A gas-loaded cylinder pulls on a robot's arm to balance its weight. This part closes the cylinder's dry end and ties it to the eye by which it hangs.

Distances from the eye's centre:
- Eye: its end face at 85, with an M30 x 2 thread 41 deep.
- Cylinder tube: end face at 105, then a plain 84 mm spigot with an O-ring to 120, then an M90 x 2 outside thread, 28 long.

The pull swings between 27 and 44 kN and never lets go. The piston moves 340 mm in a 70 mm bore, and air on its dry side must get in and out without dust. Dry indoor air, 300 a year.

Everything here is round and in line with the pull, so I turn it from S355 bar in one piece: a cup that screws over the tube, with a stud that screws into the eye.

The stud is M30 x 2 and 38 long. Its weakest place is the thread's run-out groove, 27 mm across: 44 kN on 573 mm² is 77 MPa. That is modest for a load that keeps swinging. The floor between stud and tube fills the whole 20 mm available, since it passes the pull outward in bending. The cup is 106 outside, which leaves 7.5 mm round the thread's relief, about 19 MPa.

Inside, a smooth 84 mm bore comes before the thread, for the O-ring. A 5 mm hole in the floor meets a cross hole, tapped M8 at the rim, for a breather. Through these the piston moves 1.3 litres of air each stroke. The outside is painted.

The cylinder swings with the arm, and if either thread works loose, up to 44 kN lets go. Screwed together dry, nothing would lock the two threads, and a smooth cup would give a spanner no hold to tighten them. So the rim has an 8 mm hole, 8 deep, for a hook spanner: opposite the breather and 95 from the eye's centre, where the floor is solid. Both threads go together with medium-strength thread locker, the floor drawn tight against the tube's end on one side and the eye's on the other.

The part in CadQuery (millimetres):

```python
"""Barrel cap."""

import math
import cadquery as cq

ROD_END_REACH = 85
BARREL_D = 90
SPIGOT_D = 84
END_THREAD = 30
BARREL_START = 105
CAP_D = 106
CAP_START, CAP_END = 47, 143
SPIGOT_END = 117
CHAMFER = 1
GROOVE_D, GROOVE_START = 27, 80
RECESS_D, RECESS_END = 91, 122
HOLE_Z = 95


def drill(d, depth, thread=0, thread_d=0):
    """A drill down from the origin, ending in its point; a thread widens its mouth."""
    r, point = d / 2, d / 2 / math.tan(math.radians(59))
    mouth = [(thread_d / 2, 0), (thread_d / 2, -thread), (r, -thread)] if thread else [(r, 0)]
    return (
        cq.Workplane("XZ")
        .polyline([(0, 0), *mouth, (r, -depth), (0, -depth - point)])
        .close()
        .revolve(360, (0, 0), (0, 1))
    )


# half section as (radius, height), with the thread's groove and the bore's recess
section = [
    (0, CAP_START),
    (END_THREAD / 2 - CHAMFER, CAP_START),
    (END_THREAD / 2, CAP_START + CHAMFER),
    (END_THREAD / 2, GROOVE_START),
    (GROOVE_D / 2, GROOVE_START),
    (GROOVE_D / 2, ROD_END_REACH),
    (CAP_D / 2 - CHAMFER, ROD_END_REACH),
    (CAP_D / 2, ROD_END_REACH + CHAMFER),
    (CAP_D / 2, CAP_END - CHAMFER),
    (CAP_D / 2 - CHAMFER, CAP_END),
    (BARREL_D / 2 + CHAMFER, CAP_END),
    (BARREL_D / 2, CAP_END - CHAMFER),
    (BARREL_D / 2, RECESS_END),
    (RECESS_D / 2, RECESS_END),
    (RECESS_D / 2, SPIGOT_END),
    (SPIGOT_D / 2 + CHAMFER, SPIGOT_END),
    (SPIGOT_D / 2, SPIGOT_END - CHAMFER),
    (SPIGOT_D / 2, BARREL_START),
    (0, BARREL_START),
]
cap = cq.Workplane("XZ").polyline(section).close().revolve(360, (0, 0), (0, 1))

# they vent the dry side of the piston
breather = (
    drill(6.8, 28, thread=12, thread_d=8)
    .rotate((0, 0, 0), (1, 0, 0), -90)
    .translate((0, CAP_D / 2, HOLE_Z))
)
vent = drill(5, 10).translate((0, 28, BARREL_START))

# a hook spanner draws both threads tight against the floor, with thread locker
spanner_hole = (
    drill(8, 8)
    .rotate((0, 0, 0), (1, 0, 0), 90)
    .translate((0, -CAP_D / 2, HOLE_Z))
)

result = cap.cut(breather).cut(vent).cut(spanner_hole)
```
